Positive end of the battery: the last cell's nub has to be connected to a wire that goes up to the circuit board.

Take the cell's axis as datum, on the flat end wall of the box. It lies 7.65 mm out from the box's middle. Two shoulders, 6.2 mm apart and 0.85 mm high, let only the nub through. A reversed cell must stay clear of the metal. Under each shoulder is a slot 0.6 mm deep and 0.2 mm high, open toward the box's side and closed 1.5 mm out from the middle. The cell's other end has the spring, pushing with up to 5 N.

A plastic deck lies from 7.4 to 8.6 mm above the axis. It has a passage 1.1 mm wide along the wall, starting 9 mm out from the box's middle and open at the side. The wire is soldered above the deck and has a 1.0 mm jacket. Current is up to 0.75 A. The piece is pushed in from the side and must hold itself.

The spring is at the cell's other end, so this piece needs no bend at all. It is pierced and blanked flat from 0.15 mm spring steel and nickel-plated. It slides in the 0.2 mm slots and leaves a reversed cell 0.7 mm away.

The pad is 7.2 mm wide, so each edge reaches 0.5 mm under its shoulder. A small tooth on each edge, sloped on the way in, bites 0.2 mm into the slot and stops the pad backing out. The wall behind it takes the cell's push.

A strap 2.5 mm wide rises from the pad's outer edge. It lies 9.4 to 11.9 mm out, inside the passage, and ends 12 mm above the cell's axis. A 1.0 mm hole at 10.5 mm takes the bared wire, with its edge 1.4 mm clear of the plastic deck during soldering.

The model, in OpenSCAD:

```openscad
/*
Plus terminal.

X runs out from the box's middle, so the cell's axis stands at X = 7.65, Y = 0. Up is -Y; Z = 0 is the end wall, and +Z points to the cell.
The rails are the two shoulders on the wall.
*/

$fn = 96;

CELL_PITCH = 15.0;
CELL_MID_Z = -4.5;
CELL_ZS = [CELL_MID_Z + CELL_PITCH, CELL_MID_Z, CELL_MID_Z - CELL_PITCH];
PLUS_RAILS = [3.1, 0.85, 8.5];
SLOT_DEPTH = 0.6;
FOOT_FROM = 1.5;
FOOT_TO = 11.9;
FOOT_PLAY = 0.1;
STRAP_W = 2.5;
TOOTH_AT = 7.5;
TOOTH_L = 1.5;
TOOTH_H = 0.3;
LEAF_T = 0.15;
TAG_Z = 21.0;
TAG_END = 1.5;
TAG_HOLE = 1.0;

// Lies flat on the wall with its edges under two rails; a tooth on each edge bites into the slot.
module foot_sketch(gap) {
    half = gap + SLOT_DEPTH - FOOT_PLAY;
    edge = [
        [FOOT_FROM, half],
        [TOOTH_AT - TOOTH_L, half],
        [TOOTH_AT, half + TOOTH_H],
        [TOOTH_AT, half],
        [FOOT_TO, half]
    ];
    polygon(concat(edge, [for (i = [len(edge) - 1 : -1 : 0]) [edge[i][0], -edge[i][1]]]));
}

// What lies on the wall: a bare plus pad and a strap to a solder tag.
module contact_plate(tag) {
    reach = tag + sign(tag) * TAG_END;
    middle = FOOT_TO - STRAP_W / 2;
    difference() {
        union() {
            foot_sketch(PLUS_RAILS[0]);
            translate([middle, reach / 2])
                square([STRAP_W, abs(reach)], center = true);
        }
        translate([middle, tag])
            circle(d = TAG_HOLE);
    }
}

linear_extrude(height = LEAF_T)
    contact_plate(tag = CELL_ZS[0] - TAG_Z);
```
